- Datum: rotor axis, x outward along the arm, z up from the belly.
- The piece closes a kinked folding drone arm from above. The arm is 10.2 mm wide and bends by 33° at x = −39; its fold axis is at (−49.5, −6.8).
- Lower half: edge at z = 10.4. Screws of 1.4 × 5 mm come up from z = 6.6 at x = 5.35 and −32.5, through seats that end at z = 7.8. Ribs beside x = −3.6 leave 1.64 mm pockets.
- Body frame over the fold: 6.2 mm hole from z = 15.12 to 16.7. An O-ring, 6 × 1.5 mm, lies under it and is squeezed to 1.32 mm.
- Two 0.7 mm motor leads with their plug leave through the fold, which turns 125°.
- Rotor: bronze bush 3 × 2 mm from z = 11.85, in line with another in the lower half, pushed up with 1.1 N by lift and gear; below it a 0.2 mm washer and a 7.8 mm gear. The 1.5 mm shaft rises through the cap to the propeller's hub, whose underside is at z = 15.
- Motor 8.5 mm across at z = 8.7, x = −26.4 to −6.4; it needs air.
- Blades pass at z = 15.3. Yearly need 50,000.

The squeezed O-ring puts the cap's top at 15.12 − 1.32 = 13.8 mm, which leaves 1.5 mm under the blades. The cap is a shallow shell in PA6-GF30 with 0.8 mm walls and 3 mm shoulders, fed from the root so that the fibres follow the arm.

At the fold a trunnion, 6 mm outside, rises through the frame's hole to z = 17.2. It is hollow, 4.4 mm, so the plug can be fed through and the leads only twist when the arm turns.

The two shaft bushes sit in different halves, so the halves must line up. Four keys reach 2.6 mm below the seam, and the front pair fits the ribs' pockets with 0.02 mm a side. Two bosses go down to z = 7.8 and give each screw 3.8 mm of hold.

The bush is pressed into a blind seat with six crush ribs. The upward push presses it against the seat's end, not out of it. Eight slots, 0.7 × 4.8 mm, let the propeller's air in over the motor.

CAD program (CadQuery, mm):

```python
"""Front cap right."""

from math import cos, radians, sin, tan
import cadquery as cq

DRAFT = 0.6
SMALL_PILOT = 1.1
SMALL_BOSS = 3.0
ARM_W, ARM_Z0, ARM_SEAM_Z, ARM_Z1, ARM_WALL, SHOULDER_R = 10.2, 3.6, 10.4, 13.8, 0.8, 3
FRONT_ROOT = 12.5
FRONT_REACH = 39
FRONT_SWEEP = 33
KINK_R = 9
ARM_END = 6.8
TIP_R = 3.2
VENTS, VENT_PITCH, VENT_W, VENT_L, VENT_X = 8, 1.7, 0.7, 4.8, -18
ARM_SCREW_XS, ARM_SEAT_Z, ARM_BOSS_Z = (5.35, -32.5), 6.6, 7.8
NECK_D = 6
NECK_BORE = 4.4
NECK_Z = 17.2
MOTOR_D = 8.5
MOTOR_L = 20
MOTOR_X = -6.4
AXIS_Z = (ARM_Z0 + ARM_Z1) / 2
CRADLE_XS, CRADLE_W = (-8.5, -25.3), 5.2  # narrow, so that air passes along the can in the arm's four corners
KEY_XS, KEY_L = (-3.6, MOTOR_X - MOTOR_L - 4.2), 1.6
WHEEL_D = 7.8
WHEEL_BACK = 2.95
SHAFT_D = 1.5
BUSH_D = 3
BUSH_L = 2
BUSH_BOSS = 4.8
BUSH_RIBS, BUSH_RIB_D, BUSH_PRESS = 6, 0.9, 0.04
WASHER_T = 0.2
UPPER_BUSH_Z = AXIS_Z + WHEEL_BACK + WASHER_T
COLLAR_D, COLLAR_Z = 5, 14.6


def turned(profile, at=(0, 0)):
    """Revolves a profile of (radius, z) about an upright axis."""
    return cq.Workplane("XZ", origin=(*at, 0)).polyline(profile).close().revolve(360, (0, 0, 0), (0, 1, 0))


def peg(at, d, z0, z1, draft=0, lead=0):
    """A round boss, d across at z0, with a chamfer of lead at its end."""
    way, end = (1 if z1 > z0 else -1), d / 2 - abs(z1 - z0) * tan(radians(draft))
    tip = [(end, z1 - way * lead), (end - lead, z1)] if lead else [(end, z1)]
    return turned([(0, z0), (d / 2, z0), *tip, (0, z1)], at)


def bore(at, d, z0, z1, draft=0, lead=0):
    """A hole from its mouth at z0, with a lead-in chamfer there."""
    way, end = (1 if z1 > z0 else -1), d / 2 - abs(z1 - z0) * tan(radians(draft))
    mouth = [(d / 2 + lead, z0), (d / 2, z0 + way * lead)] if lead else [(d / 2, z0)]
    return turned([(0, z0), *mouth, (end, z1), (0, z1)], at)


def polar(r, angle, start=(0, 0)):
    return (start[0] + r * cos(radians(angle)), start[1] + r * sin(radians(angle)))


def cap_skin(root, inset=0):
    half, end, corner_r = ARM_W / 2 - inset, ARM_END - inset, TIP_R - inset
    # both sides of the arm bend about one centre
    bend = (-FRONT_REACH + KINK_R * tan(radians(FRONT_SWEEP / 2)), -KINK_R)
    near, far = KINK_R - half, KINK_R + half
    return (
        cq.Workplane("XY", origin=(0, 0, ARM_SEAM_Z))
        .moveTo(*polar(half, FRONT_SWEEP - 90, root))
        .lineTo(*polar(near, 90 + FRONT_SWEEP, bend))
        .threePointArc(polar(near, 90 + FRONT_SWEEP / 2, bend), polar(near, 90, bend))
        .lineTo(end - corner_r, -half)
        .tangentArcPoint((corner_r, corner_r))
        .lineTo(end, half - corner_r)
        .tangentArcPoint((-corner_r, corner_r))
        .lineTo(*polar(far, 90, bend))
        .threePointArc(polar(far, 90 + FRONT_SWEEP / 2, bend), polar(far, 90 + FRONT_SWEEP, bend))
        .lineTo(*polar(half, FRONT_SWEEP + 90, root))
        .threePointArc(polar(-half, FRONT_SWEEP, root), polar(half, FRONT_SWEEP - 90, root))
        .close()
        .extrude(ARM_Z1 - inset - ARM_SEAM_Z, taper=DRAFT)
        .faces(">Z")
        .edges()
        .fillet(SHOULDER_R - inset)
    )


def bush_seat(mouth, bottom):
    """A blind seat whose crush ribs take up the moulding's scatter."""
    seat = bore((0, 0), BUSH_D + 0.1, mouth, bottom, lead=0.15)
    for k in range(BUSH_RIBS):
        at = polar((BUSH_D - BUSH_PRESS + BUSH_RIB_D) / 2, 360 * k / BUSH_RIBS)
        seat = seat.cut(peg(at, BUSH_RIB_D, bottom, mouth + 0.2, lead=0.15))
    return seat


def make_front_cap_right():
    # the fold axis in the arm's own frame
    root = polar(-FRONT_ROOT, FRONT_SWEEP, (-FRONT_REACH, 0))
    inner, roof = ARM_W / 2 - ARM_WALL, ARM_Z1 - ARM_WALL

    # less the motor cradles, the seat of the upper bush and two screw bosses
    room = cap_skin(root, ARM_WALL)
    can = (
        cq.Workplane("YZ", origin=(MOTOR_X - MOTOR_L, 0, 0))
        .center(0, AXIS_Z)
        .circle(MOTOR_D / 2 - 0.02)
        .extrude(MOTOR_L)
    )
    cradles = (
        cq.Workplane("XY", origin=(0, 0, AXIS_Z + 3.45))
        .pushPoints([(x, 0) for x in CRADLE_XS])
        .rect(0.9, CRADLE_W)
        .extrude(ARM_Z1 - AXIS_Z - 3.45)
        .cut(can)
    )
    key_roots = (
        cq.Workplane("XY", origin=(0, 0, ARM_SEAM_Z))
        .pushPoints([(x, side * (inner - 0.9 + ARM_W) / 2) for x in KEY_XS for side in (1, -1)])
        .rect(KEY_L, ARM_W - inner + 0.9)
        .extrude(ARM_Z1 - ARM_SEAM_Z)
    )
    room = room.cut(cradles).cut(key_roots).cut(peg((0, 0), BUSH_BOSS, ARM_Z1, UPPER_BUSH_Z + 0.1))
    for x in ARM_SCREW_XS:
        room = room.cut(peg((x, 0), SMALL_BOSS - 0.1, ARM_Z1, ARM_SEAM_Z, DRAFT))

    # collar round the rotor shaft; the O-ring's seat and the hollow trunnion at the root
    shell = (
        cap_skin(root)
        .union(peg((0, 0), COLLAR_D, ARM_Z1 - 0.6, COLLAR_Z, lead=0.3))
        .union(peg(root, ARM_W - 1, ARM_Z1 - 2, ARM_Z1))
        .union(peg(root, NECK_D, ARM_Z1, NECK_Z, DRAFT, lead=0.3))
        .cut(room)
        .cut(bore(root, NECK_BORE, roof - 1, NECK_Z, DRAFT))
    )

    # bosses and four keys reach down into the tray and locate the cap
    for x in ARM_SCREW_XS:
        shell = shell.union(peg((x, 0), SMALL_BOSS - 0.2, ARM_SEAM_Z, ARM_BOSS_Z))
    half = [(KEY_L / 2, ARM_SEAM_Z), (KEY_L / 2, ARM_BOSS_Z + 0.3), (KEY_L / 2 - 0.3, ARM_BOSS_Z)]
    key = half + [(-dx, z) for dx, z in half[::-1]]
    for x in KEY_XS:
        for y in (inner - 0.06, 0.9 - inner):
            shell = shell.union(cq.Workplane("XZ", origin=(x, y, 0)).polyline(key).close().extrude(0.84))

    shell = shell.cut(bore((0, 0), WHEEL_D + 0.3, ARM_BOSS_Z, UPPER_BUSH_Z - 0.05))
    for x, end in zip(ARM_SCREW_XS, (ARM_SEAT_Z + 5.5, roof)):
        shell = shell.cut(bore((x, 0), SMALL_PILOT, ARM_BOSS_Z, end))
    shell = shell.cut(bush_seat(UPPER_BUSH_Z + 0.1, UPPER_BUSH_Z + BUSH_L))
    shell = shell.cut(bore((0, 0), SHAFT_D + 0.4, UPPER_BUSH_Z, COLLAR_Z))

    # cooling slots over the motor
    vents = (
        cq.Workplane("XY", origin=(VENT_X, 0, ARM_Z1 - 1.5))
        .rarray(VENT_PITCH, 1, VENTS, 1)
        .rect(VENT_W, VENT_L)
        .extrude(2)
    )
    return shell.cut(vents)


result = make_front_cap_right()
```
